A folding table opens until a sliding dowel meets this part, which sets the leg angle. It also holds one end of a guide rod and steadies the open top sideways.

From the top's hinge edge and underside: the dowel is 15.9 mm in diameter, its axis 17.5 mm down, and it must stop with that axis at 308.8 mm. It joins two legs whose inner faces are 360 mm apart. Their round heads, 35 mm across, travel with it. The rod is 8 mm wire with a flat, pierced end for a 3.5 mm screw; it runs on the middle line and must clear the dowel by 1 to 2 mm. When folded, a cross-piece lies from 351 mm onward.

The top is solid wood, 17 mm thick, with its grain parallel to the dowel. The thrust is 84 N. Make 2,400 a year.

Stopping the dowel along its whole length spreads the thrust and does a second job. At 358 mm the block fits between the legs with 1 mm to each. When the table is open, the leg heads stand beside its ends and hold the top sideways.

It is moulded oak, 22 mm wide and 26.8 mm high, cut to length and drilled in a jig. The height puts the rod 1.35 mm over the dowel. The dowel meets the flat of the side face, away from the 3 mm rounded edges.

Its grain runs the same way as the top's, so both move together and plain holes will do. Four 3.5 x 40 mm screws, at 50 and 150 mm each side of the middle, take 84 / 4 = 21 N each in shear. They go 13.2 mm into the 17 mm top. A 2.5 mm pilot in the middle takes the rod's screw.

The part in OpenSCAD (millimetres):

```openscad
/*
Stop block. Stops the dowel along its whole length, and fits between the inner legs' heads, so that their braced frame holds the open top sideways.

The origin is in the middle of the face that lies against the top's underside, 327.7 mm from the hinge edge; x runs along the dowel, and z points away from the top.
*/

$fn = 96;

LEG_W = 35;
LEG_T = 16;
LEG_SPAN = 428;  // over a second pair of legs, which stand outside the two that the dowel joins
DOWEL_BORE = 16;
BLOCK_ROUND = 3;
STOP_W = 22;
STOP_PLAY = 1;  // play to each inner leg
STOP_HOLES = [-150, -50, 50, 150];
ROD_PLAY = 1.3;  // over the dowel's 16 mm bore, so 1.35 over the dowel itself
ROD_D = 8;
BLOCK_SCREW_CLEAR = 4;
BLOCK_SCREW_BORE = 7;
PAN_SCREW_LENGTH = 25;  // for the rod
PAN_SCREW_PILOT = 2.5;
SPACER_T = 2;
AXIS_H = LEG_W / 2;
OUTER_X = LEG_SPAN / 2 - LEG_T;
INNER_X = OUTER_X - SPACER_T - LEG_T;
BLOCK_H = AXIS_H + DOWEL_BORE / 2 + ROD_PLAY;
STOP_L = 2 * (INNER_X - STOP_PLAY);
ROD_FLAT_T = 0.4 * ROD_D;
ROD_PILOT_DEEP = PAN_SCREW_LENGTH - ROD_FLAT_T + 1;
eps = 0.01;

// A blind hole with a drill's point.
module pointed(d, depth) {
    rotate_extrude()
        polygon([[0, eps], [d / 2, eps], [d / 2, -depth], [0, -depth - 0.3 * d]]);
}

// A through hole with a 90 degree countersink, down from z = 0.
module countersunk(clear, bore, depth) {
    translate([0, 0, -depth - eps])
        cylinder(h = depth + 2 * eps, d = clear);
    translate([0, 0, -bore / 2])
        cylinder(h = bore / 2 + eps, r1 = 0, r2 = bore / 2 + eps);
}

// Moulded stock, lying along x on z = 0.
module bar(width, height, radius, length) {
    rotate([90, 0, 90])
        linear_extrude(height = length, center = true)
            translate([0, height / 2])
                offset(r = radius)
                    square([width - 2 * radius, height - 2 * radius], center = true);
}

module block() {
    difference() {
        bar(STOP_W, BLOCK_H, BLOCK_ROUND, STOP_L);
        for (x = STOP_HOLES)
            translate([x, 0, BLOCK_H])
                countersunk(BLOCK_SCREW_CLEAR, BLOCK_SCREW_BORE, BLOCK_H);
        translate([0, 0, BLOCK_H])
            pointed(PAN_SCREW_PILOT, ROD_PILOT_DEEP);
    }
}

block();
```
